An eight-sided lamp and camera housing stands on a flat aluminium plate, and this seal between them must keep water out for an hour at 1.5 m depth, and again after the housing has been opened for service. Measured from the centre as half widths across flats, the housing's flat underside runs from 105.9 to 111 mm, lamp brackets inside reach out to 104.9 mm, and four feet of 11 mm diameter, on a radius of 117 mm opposite every second flat, stop the housing 2.5 mm above the plate. The lamps warm the plate, the closing force comes from screws at the four feet and from one screw through the plate into each of the eight brackets, which are fixed to the housing's wall, and 12 are needed a year.

With screws at only eight places round a long edge, the seal has to be soft. Solid rubber would lift the thin rim between them. I use closed-cell silicone sponge, which bears the lamps' warmth and drinks no water, and cut it by laser in one ring without a joint.

The feet fix the gap at 2.5 mm. A 4 mm sheet is squeezed by 1.5 mm, or 38%, and still by about 1 mm if the parts are half a millimetre out. Overtightening can't crush it.

The outline follows the rim at 111 mm, which clears the feet by 0.5 mm and keeps their screw holes outside the seal. The eight bracket screws pass through the plate inside it, where this ring can't stop water, so their heads must be bedded in sealant, afresh each time the plate comes off. The inner edge lies at 105.4 mm, just inside the housing's wall and 0.5 mm clear of the brackets. That makes a band about 5.6 mm wide. Rounded corners, R17 outside and R12 inside, keep the width even all round.

CAD program (build123d, mm):

```python
"""Turret gasket."""

from math import atan, cos, degrees, radians
from build123d import *

WALL = 2
GASKET = 4
TURRET_FOOT, TURRET_CROWN, TURRET_HEIGHT, TURRET_EDGE, FACETS = 108, 88, 78, 14, 8  # foot and crown: half across flats
TURRET_LEAN = degrees(atan((TURRET_FOOT - TURRET_CROWN) / TURRET_HEIGHT))
TURRET_RIM = 111
CUT = Mode.SUBTRACT


def octagon(half_across, r, z=0):
    with BuildSketch(Plane.XY.offset(z)) as outline:
        RegularPolygon(half_across, FACETS, major_radius=False, rotation=180 / FACETS)
        fillet(outline.vertices(), r)
    return outline.sketch


TURRET_WALL = WALL / cos(radians(TURRET_LEAN))

with BuildPart() as p:
    extrude(octagon(TURRET_RIM, TURRET_EDGE + 3), GASKET)
    extrude(octagon(TURRET_FOOT - TURRET_WALL - 0.5, TURRET_EDGE - WALL), GASKET, mode=CUT)

result = p.part
```
